Please size the pole that carries a welding robot's hoses. Heights are from the foot plate it stands on. The lowest 100 mm sit in a collar with a 50.3 mm bore. Three bought clamps for 50 mm tube grip it: a wire spool at 618 mm, a hose guide at 943 mm, and a boom at 1,948 mm. The boom clamp is 70 mm high. A crane passes 2,398 mm above the plate.

The boom reaches 1,480 mm to one side and bends the pole by 111 N m with both hose balancers loaded; the spool adds 22 N m lower down. Bending of the pole may lower the boom's end by 25 mm. One per robot, 200 robots a year, indoors.

The clamps fix the outside at 50 mm, which leaves wall and length to choose. A sawn S235 tube with a 4 mm wall is enough, and it welds to its collar.

Stiffness counts more than strength. Between collar and boom, 1,848 mm are free to bend. With I = 154,000 mm⁴, the pole turns by 111,000 × 1,848 / (210,000 × 154,000) = 6.3 mrad at the boom, which lowers the boom's end by 9 mm. Even if both moments add up, 133 N m over 6,160 mm³ is only 22 MPa.

The length is 2,098 mm. The boom clamp ends at 1,983 mm, so it has full grip, and the top stays 300 mm below the crane.

CAD program (CadQuery, mm):

```python
"""Mast."""

import cadquery as cq

PEDESTAL_H = 790
MAST_D = 50
MAST_TOP = 2900
BRACKET_T = 12
MAST_WALL = 4
d = MAST_D
wall = MAST_WALL
length = MAST_TOP - PEDESTAL_H - BRACKET_T

result = (
    cq.Workplane("XY")
    .circle(d / 2)
    .circle(d / 2 - wall)
    .extrude(length)
)
```
